One of two plates that hang a wafer robot's foot plate under its deck; this one also takes the tool's connections. Heights z from the lower edge, y from the middle.

- Deck and foot plate: 207 mm apart, with holes for M6 above and M5 below, at y = ±36.5 and ±85.
- Guide plates on the ends, y = ±122: M5 at z 134.5 and 174.5, 4 N m each.
- Jammed lifts pull with 362 N.
- 37-way connector, from outside: centre y 78, z 34; shell 57.7 x 10.7 mm; M3 screws 63.5 mm apart.
- Circuit board inside, 150 x 56 mm: M3 at y 0 and ±70, z 130 and 176.
- Air and vacuum fittings, 10 mm across, reach in at y 0 and 15, z 24.
- Exhaust: from an M5 fitting inside, y -111, z 53, to one on the end face.
- Cable holders inside, M3: y ±111 at z 93.5 and 112.5; y 39 at z 41 and 99.
- 60 a year, 2 kg at most.

Most of what this plate carries is light, so the edge threads set its thickness: in 12 mm, an M6 leaves 3 mm on each side. It is milled from 6061-T6, 244 x 207 mm, and anodised. At 1.5 kg it keeps within the limit; steel would weigh 4.5 kg.

The inlets get an open notch in the lower edge, 54 mm wide and 34 mm high. It clears the vacuum fitting by 7 mm at the side and both fittings by 5 mm above, and the plate can be set down over them. The nearest foot screw's thread is 7 mm from it.

The connector's cut-out is D-shaped and 12 mm high, 0.65 mm clear of the shell above and below.

The exhaust needs no pipe round the corner. Two 2.5 mm drillings, one from the inner face and one from the end, meet inside the plate, each with an M5 port.

Board, connector and cable holders use fourteen M3 threads, tapped right through.

The part in FreeCAD (millimetres):

```python
"""Service upright. The upright that carries the host's connector, the board and the exhaust, with a notch for the inlets.

The solid has z = 0 at its lower edge. DECK_Z, BLOCK_Z, WINDOW_Z, EXHAUST_Z, WALL_MOUNTS_Z, TRUNK_Z and the height in HOST_PLUG
count from the foot plate's underside, 12 mm lower.
"""

import math
import FreeCAD as App
import Part
from FreeCAD import Vector

PLATE = 12
DECK_Z = 219
UPRIGHT_LENGTH, UPRIGHT_HEIGHT = 244, DECK_Z - PLATE
UPRIGHT_SCREWS_Y = (-85, -36.5, 36.5, 85)
DECK_SCREW = 6
FOOT_SCREW, UPRIGHT_TAPPED = 5, 18  # a larger countersink would break the foot plate's edge
WINDOW_Z = 165
BLOCK_HEIGHT = 77
BLOCK_Z = 128
BLOCK_MID = BLOCK_Z + BLOCK_HEIGHT / 2
GUIDE_PLATE_SCREWS_Z = (-20, 20)
VACUUM_PORT = 5
HOST_PLUG, HOST_PLUG_SCREWS, HOST_CUT_OUT = (78, 46), 63.5, (59.7, 12)  # 37-way D-sub, IEC 60807-3: its rear shell is 57.7 x 10.7
FEED_D = 2.5
INLET_NOTCH = (54, 34)
EXHAUST_Z, EXHAUST_IN = 65, 11  # the passage behind the exhaust elbow
BOARD_Z = WINDOW_Z
BOARD_SCREWS = [(x, y) for x in (-70, 0, 70) for y in (-23, 23)]
MOUNT_SADDLE = (4, 11)
WALL_MOUNT_Y, WALL_MOUNTS_Z = 111, (98, 132)  # for the switches' cables, up each end of the service upright
TRUNK_Z = 82
TRUNK_CLAMP_SCREWS = 58


def plane(origin, x_dir, z_dir):
    return App.Placement(origin, App.Rotation(x_dir, z_dir.cross(x_dir), z_dir, "ZXY"))


def top(z):
    return plane(Vector(0, 0, z), Vector(1, 0, 0), Vector(0, 0, 1))


def under(z=0):
    return plane(Vector(0, 0, z), Vector(1, 0, 0), Vector(0, 0, -1))


def end_face(end, z):
    """The plane on an end of the upright, looking outward."""
    return plane(Vector(0, end * UPRIGHT_LENGTH / 2, z), Vector(0, 0, 1), Vector(0, end, 0))


def holes(shape, face, points, d, depth):
    for x, y in points:
        hole = Part.makeCylinder(d / 2, depth, Vector(x, y, -depth))
        hole.Placement = face
        shape = shape.cut(hole)
    return shape


def centred(size):
    return -size / 2, size / 2


def cut_out(shape, face, points, corner):
    """Cut a rounded outline through the plate."""
    outline = Part.makePolygon([Vector(x, y, 0) for x, y in points + points[:1]])
    tool = Part.Face(outline).extrude(Vector(0, 0, -PLATE))
    tool = tool.makeFillet(corner, [e for e in tool.Edges if e.BoundBox.ZLength > PLATE / 2])
    tool.Placement = face
    return shape.cut(tool)


def d_shape(length, width, x, y):
    """The outline of a D-sub's shell."""
    bottom = (length + 0.6) / 2
    upper = bottom - width / math.tan(math.radians(80))
    return [(x - bottom, y - width / 2), (x + bottom, y - width / 2), (x + upper, y + width / 2), (x - upper, y + width / 2)]


UPRIGHT_EDGES = (top(UPRIGHT_HEIGHT), DECK_SCREW), (under(), FOOT_SCREW)


def upright_plate():
    plate = Part.makeBox(PLATE, UPRIGHT_LENGTH, UPRIGHT_HEIGHT, Vector(-PLATE / 2, -UPRIGHT_LENGTH / 2, 0))
    for edge, size in UPRIGHT_EDGES:
        plate = holes(plate, edge, [(0, y) for y in UPRIGHT_SCREWS_Y], size, UPRIGHT_TAPPED)
    for end in (1, -1):
        plate = holes(plate, end_face(end, BLOCK_MID - PLATE), [(z, 0) for z in GUIDE_PLATE_SCREWS_Z], 5, UPRIGHT_TAPPED)
    return plate


UPRIGHT_FACE = plane(Vector(PLATE / 2, 0, -PLATE), Vector(0, 1, 0), Vector(1, 0, 0))
TRUNK_CLAMP_AT = HOST_PLUG[0] / 2, TRUNK_Z
CLAMP_SCREWS = [(0, y) for y in centred(TRUNK_CLAMP_SCREWS)]


def wall_mounts(end):
    """The screws of the tie mounts at one end, each beside its saddle."""
    return [(end * WALL_MOUNT_Y, z + side * sum(MOUNT_SADDLE) / 2) for z, side in zip(WALL_MOUNTS_Z, (1, -1))]


EXHAUST_PORTS = [end_face(-1, EXHAUST_Z - PLATE),  # in the service upright's end, and in its inner face
                 plane(Vector(-PLATE / 2, EXHAUST_IN - UPRIGHT_LENGTH / 2, EXHAUST_Z - PLATE), Vector(0, 1, 0), Vector(-1, 0, 0))]
EXHAUST_DEPTHS = EXHAUST_IN + FEED_D / 2, PLATE / 2 + FEED_D / 2
SERVICE_SIDE_SCREWS = [*[(y, BOARD_Z + z) for y, z in BOARD_SCREWS], *[(HOST_PLUG[0] + y, HOST_PLUG[1]) for y in centred(HOST_PLUG_SCREWS)],
                       *wall_mounts(-1), *wall_mounts(1), *[(TRUNK_CLAMP_AT[0] + y, TRUNK_CLAMP_AT[1] + z) for y, z in CLAMP_SCREWS]]

upright = upright_plate()
upright = holes(upright, UPRIGHT_FACE, SERVICE_SIDE_SCREWS, 3, PLATE)
upright = cut_out(upright, UPRIGHT_FACE, d_shape(*HOST_CUT_OUT, *HOST_PLUG), 3)
notch_y, notch_z = INLET_NOTCH[0] / 2, INLET_NOTCH[1]
upright = cut_out(upright, UPRIGHT_FACE, [(-notch_y, PLATE - notch_z), (notch_y, PLATE - notch_z),
                                          (notch_y, PLATE + notch_z), (-notch_y, PLATE + notch_z)], 7)
for port, depth in zip(EXHAUST_PORTS, EXHAUST_DEPTHS):
    upright = holes(upright, port, [(0, 0)], FEED_D, depth)
    upright = holes(upright, port, [(0, 0)], 5, VACUUM_PORT)

result = upright.removeSplitter()
Part.show(result)
```
